Inside a robot arm the cable harness has to be held clear of the castings at two places, next to loops that flex with every move. Each place offers a flat pad with two M3 threads 9 mm apart. The tie point lies in line with them, 22 mm beyond the nearer thread and about 13 mm above the pad's plane, and at one place the harness runs over it along that same line, its centre 19 mm above the pad. At the other it runs alongside, its centre 9.5 mm off the line and 10 mm above the pad. A tug of 20 N can come from any side. There are 800 such places a year, all under closed covers.

The harness sits above the pad and beyond its end, which makes the bracket a Z: a foot on the pad, a 13 mm riser and a finger pointing away. I cut it from 1.5 mm S235 by laser, tumble the flat blank with ceramic stones, bend it twice and zinc plate it. The laser leaves the edges square, and the moving harness would chafe on them: the tumbling rounds them to about 0.3 mm. The model shows them as the laser cuts them.

The strip is 10 mm wide. The foot is 24 mm long with two 3.4 mm holes at 10 and 19 mm from the riser, so the screw heads clear the bend and the bracket can't turn. The finger reaches 18 mm the other way. Its notches, 4 mm long and 1.5 mm deep in each edge, lie 12 mm out, which is the 22 mm asked for, and keep the tie in place.

The worst tug pulls the harness up and back over the foot. Where it runs over the finger, its centre is 19.25 mm out from the edge of the first screw head and 18.25 mm above the middle of the foot's sheet, so the lever is √(19.25² + 18.25²) = 26.5 mm, and 20 × 26.5 / 3.7 = 143 MPa, where 3.7 mm³ is the strip's section modulus with its edges rounded. Where the harness runs beside the finger, such a tug bends the foot with 115 MPa and twists it with 25 MPa, together √(115² + 3 × 25²) = 123 MPa. The least yield to count on in DC01 is 140 MPa, so it would hold at the second place and miss by 3 MPa at the first. That is why the sheet is S235, which yields at 235 MPa or more, holds at both places, and is cut, bent and plated the same way.

The model, in CadQuery:

```python
"""Tie stand, of S235 sheet. The flat blank is tumbled to round its edges to about 0.3, then bent and plated."""

import cadquery as cq
from cadquery.selectors import NearestToPointSelector

CLEARANCE = {3: 3.4, 4: 4.5, 5: 5.5, 6: 6.6}
SHEET, BEND_R = 1.5, 1.5
TIE_WIDTH = 10
TIE_NOTCH = (4, 1.5)
TIE_FROM_TIP = 6
STAND_HEIGHT, STAND_FOOT, STAND_FINGER, STAND_HOLES = 13, 24, 18, (10, 19)
SIDES = (-1, 1)

top = STAND_HEIGHT - SHEET / 2

# Bent sheet, across y
stand = (
    cq.Workplane("XZ")
    .polyline([
        (STAND_FOOT, 0),
        (0, 0),
        (0, STAND_HEIGHT - SHEET),
        (-STAND_FINGER, STAND_HEIGHT - SHEET),
        (-STAND_FINGER, STAND_HEIGHT),
        (SHEET, STAND_HEIGHT),
        (SHEET, SHEET),
        (STAND_FOOT, SHEET),
    ])
    .close()
    .extrude(TIE_WIDTH / 2, both=True)
    # outsides of the bends
    .edges(NearestToPointSelector((0, 0, 0)) + NearestToPointSelector((SHEET, 0, STAND_HEIGHT)))
    .fillet(BEND_R + SHEET)
    # insides of the bends
    .edges(NearestToPointSelector((SHEET, 0, SHEET)) + NearestToPointSelector((0, 0, STAND_HEIGHT - SHEET)))
    .fillet(BEND_R)
)

holes = (
    cq.Workplane("XY")
    .pushPoints([(x, 0) for x in STAND_HOLES])
    .circle(CLEARANCE[3] / 2)
    .extrude(SHEET)
)

tie_notches = (
    cq.Workplane("XY", origin=(TIE_FROM_TIP - STAND_FINGER, 0, top))
    .pushPoints([(0, s * TIE_WIDTH / 2) for s in SIDES])
    .box(TIE_NOTCH[0], 2 * TIE_NOTCH[1], TIE_NOTCH[0])
)

result = stand.cut(holes).cut(tie_notches)
```
